This is the flat deck of a small quadcopter. It carries four motors below and the battery on top. Datum: x aft, y starboard, from the centre of the rotors.

- Motors at (±44.5, ±54): four M2 threads each on a 9 mm circle, on the x and y directions; 4 mm clear over the shaft. Thrust 4 N each, upward.
- Body inserts, M2: (−5.4, ±18.4), (26, ±8.4), (58, ±7.8).
- Control board, M2: (6.4 ± 18, 0) and (6.4, ±18).
- Strap loops: (−17.1, ±21.1), (0.4, ±19.9), each with a 3.9 × 1.2 mm spigot from above. Strap guides: (28.4, ±12.4), (57.1, ±12.4); their bars fill x 31 to 54.6 from y = ±10.5 outward.
- Battery plug, 5.2 × 10.2 mm, at (63.2, 0), its corners rounded by 0.9 mm to port and 2.2 mm to starboard; its holder's screws at (64.9, ±8.6).
- A removable nose fills |y| < 9.4 ahead of x = −17.6, |y| < 12.1 ahead of −20.3 and |y| < 17 ahead of −23.
- The body rises beside the deck: its tail from x = 68.9 aft, two rails at x −16.7 to −14.4 and |y| 5.5 to 10.3, and two lips that locate the deck, from y = ±23.4 outward at |x| < 6.2.
- Two 1.2 mm holes for ties: (18.3, ±22.2).
- The battery needs a flat top.
- 6,000 a year; low cost.

Thrust bends the arms, so stiffness for the money decides. I take 2.5 mm phenolic laminate: far stiffer than moulded nylon, and cheaper than carbon sheet.

Each arm runs straight from the waist to its motor and tapers to 9.8 mm, from 11.4 mm on the rear arms and 10.6 mm on the front ones, because the bending moment falls toward the motor. At the root, 4 N × 45 mm on about 11 mm³ gives 16 MPa. The tip rises about 1.3 mm at full thrust, which I accept.

The plate is routed from sheet in one set-up, so everything is cut from above. Counterbores 4.2 mm wide and 1.2 mm deep sink the button heads flush under the battery and leave 1.3 mm beneath them. At the strap loops the same counterbores take the spigots. The guides get 90° countersinks.

The plug's opening is 0.2 mm larger all round. No inside corner is tighter than 1.1 mm, so a 2 mm cutter reaches them all. The upper outside edge is broken by 0.2 mm.

The model, in CadQuery:

```python
"""Top plate. z points up; the underside lies at z = 27.5 and the top at z = 30."""

import math
import cadquery as cq

CLEAR = 2.2
HEAD_H = 1.2
BORE_D = 4.2
SUNK_D = 4.5
GAP = 0.2
MOTOR_X, MOTOR_Y, MOTOR_PCD, RELIEF_D = 44.5, 54, 9, 4.2  # the 9 mm M2 motor pattern
TOP, PLATE_T, EDGE_BREAK = 30, 2.5, 0.2
UNDER = TOP - PLATE_T
SPINE_Y, WAIST_Y = 15, 23.2
GUIDE_BAR = (31, 54.6, 10.5)  # from x, to x, inner y
ARM = [(6.3, WAIST_Y, 1.5), (33.5, 49.2, 3), (35.3, 55.8, 2), (41.4, 62, 1.5), (56, 58, 1.5), (54.4, 51.6, 1.5), (43.6, 45.3, 3)]
PLATE = [(-14.2, 10.6, 1.1), (-17.6, 10.6, 0.5), (-19.8, 12.8, 1.5), (-21.6, 12.8, 0.5), (-22.6, 17.4, 1.2), (-26.2, 17.4, 0.5), (-26.2, 27.6, 1.5), *[(-x, y, r) for x, y, r in ARM[::-1]], *ARM,
         (19.6, 20.1, 1.5), (24.7, SPINE_Y, 1.5), (GUIDE_BAR[0] - GAP, SPINE_Y), (GUIDE_BAR[0] - GAP, GUIDE_BAR[2] - GAP, 1.1), (GUIDE_BAR[1] + GAP, GUIDE_BAR[2] - GAP, 1.1),
         (GUIDE_BAR[1] + GAP, SPINE_Y), (62.6, SPINE_Y, 0.5), (65.8, 11.8, 1.5), (68.6, 11.8, 0.5)]
BOARD_X, BOARD_PITCH = 6.4, 25.5  # the 25.5 mm whoop board pattern
BOARD_ARM = BOARD_PITCH / math.sqrt(2)
BOARD_SCREWS = [(BOARD_X - BOARD_ARM, 0), (BOARD_X, -BOARD_ARM), (BOARD_X + BOARD_ARM, 0), (BOARD_X, BOARD_ARM)]
COLUMNS = [(-5.4, 18.4), (26, 8.4), (58, 7.8)]
GUIDE_SCREWS = [(28.4, 12.4), (57.1, 12.4)]
HOLDER_SCREW = (64.9, 8.6)
LOOP_SCREWS = [(-17.1, 21.1), (0.4, 19.9)]
TIE_HOLE, TIE_D = (18.3, 22.2), 1.2
PLUG_X = 63.2
PLUG_L = 10.2
PLUG_W = 5.2
ROTORS = {"front left": (-MOTOR_X, -MOTOR_Y, -1, 42), "front right": (-MOTOR_X, MOTOR_Y, 1, 118), "rear left": (MOTOR_X, -MOTOR_Y, 1, 12), "rear right": (MOTOR_X, MOTOR_Y, -1, 11)}


def whole(half):
    """A starboard half and its mirror image as one outline."""
    return [*half, *[(x, -y, *r) for x, y, *r in half[::-1]]]


def both(*places):
    return [(x, side * y) for x, y in places for side in (-1, 1)]


def outline(corners):
    """The closed line through corners (u, v, radius)."""
    at = [cq.Vector(c[0], c[1], 0) for c in corners]
    path = cq.Workplane("XY", origin=(0, 0, UNDER))
    for k, corner in enumerate(corners):
        tip = at[k]
        come, go = (tip - at[k - 1]).normalized(), (at[(k + 1) % len(at)] - tip).normalized()
        turn = math.atan2(come.cross(go).z, come.dot(go))
        r = corner[2] if len(corner) > 2 else 0
        leg = r * math.tan(abs(turn) / 2)
        start = tip - come * leg
        path = path.lineTo(start.x, start.y) if k else path.moveTo(start.x, start.y)
        if r:
            left = cq.Vector(0, 0, 1).cross(come + go).normalized()
            middle = tip + left * math.copysign(r / math.cos(turn / 2) - r, turn)
            end = tip + go * leg
            path = path.threePointArc((middle.x, middle.y), (end.x, end.y))
    return path.close()


def motor_holes(x, y):
    return [(x + MOTOR_PCD / 2 * math.cos(k * math.pi / 2), y + MOTOR_PCD / 2 * math.sin(k * math.pi / 2)) for k in range(4)]


MOTOR_AXES = [rotor[:2] for rotor in ROTORS.values()]
MOTOR_SCREWS = [hole for axis in MOTOR_AXES for hole in motor_holes(*axis)]
BORED_HOLES = [*BOARD_SCREWS, *both(*COLUMNS, HOLDER_SCREW, *LOOP_SCREWS)]
PLUG = [(PLUG_X - PLUG_W / 2, -PLUG_L / 2, 0.9), (PLUG_X + PLUG_W / 2, -PLUG_L / 2, 0.9), (PLUG_X + PLUG_W / 2, PLUG_L / 2, 2.2), (PLUG_X - PLUG_W / 2, PLUG_L / 2, 2.2)]

plate = outline(whole(PLATE)).extrude(PLATE_T).faces(">Z").edges().chamfer(EDGE_BREAK)
plate = plate.cut(outline(PLUG).offset2D(GAP).extrude(PLATE_T))
plate = (
    plate.faces(">Z").workplane(origin=(0, 0, TOP))
    .pushPoints(MOTOR_AXES).hole(RELIEF_D)
    .pushPoints(MOTOR_SCREWS).hole(CLEAR)
    .pushPoints(both(TIE_HOLE)).hole(TIE_D)
    .pushPoints(BORED_HOLES).cboreHole(CLEAR, BORE_D, HEAD_H)
    .pushPoints(both(*GUIDE_SCREWS)).cskHole(CLEAR, SUNK_D, 90)
)

result = plate
```
